The bar between a tracked robot and its sifting trailer needs designing; 20 a year. Distances are from the centre of the hitch ball, along the bar.

At 78 mm it meets a round steel plug, 40 mm across, which holds the hitch eye. At 361 mm it meets the front face of a 30 mm square steel cross piece, the trailer's pivot. At full steering lock, 60 degrees each way, its side lies flat against a fixed stop between 145 and 175 mm, whose face is 15 mm from the bar's centreline.

The robot pulls up to 1,600 N. Worse, an actuator holds the trailer's nose through this bar, which puts 1.7 kN up or down at the ball. Cables will be tied along its top. Expect sand, salt and knocks.

Flat sides for the steering stops, 15 mm from the centre, make this a 30 mm square tube. It also butts neatly against the 30 mm cross piece. Sawn square to 283 mm, it fills the gap between plug and cross piece and is welded to both.

The wall comes from the actuator's load. At the rear end, 1.7 kN × 361 mm = 614 N m. With a 3 mm wall the tube has about 2,340 mm³, so bending gives 262 MPa, and the 1,600 N pull adds 5. S355 carries that with a quarter in hand. A 2 mm wall would come to about 345 MPa, right at yield, and mild steel would give way even at 3 mm.

I drill no holes in it. The highest stress is at the weld, so that seam must be full depth. The flat top takes the cable ties, and black powder coat goes on after welding.

CAD program (CadQuery, mm):

```python
"""Drawbar, standing on end: z = 0 is its end at the plug, 78 mm from the hitch ball's centre, and z runs toward the cross piece."""

import cadquery as cq

DRAWBAR_FRONT = 78
DRAWBAR_L = 376
TUBE = 30
HEAVY_WALL = 3


def square_tube(size, wall, length):
    """A length of rolled square tube along z, from z = 0, with round corners."""
    bore = size - 2 * wall
    outside = cq.Workplane("XY").rect(size, size).extrude(length).edges("|Z").fillet(2 * wall)
    inside = cq.Workplane("XY").rect(bore, bore).extrude(length).edges("|Z").fillet(wall)
    return outside.cut(inside)


drawbar = square_tube(TUBE, HEAVY_WALL, DRAWBAR_L - TUBE / 2 - DRAWBAR_FRONT)

result = drawbar
```
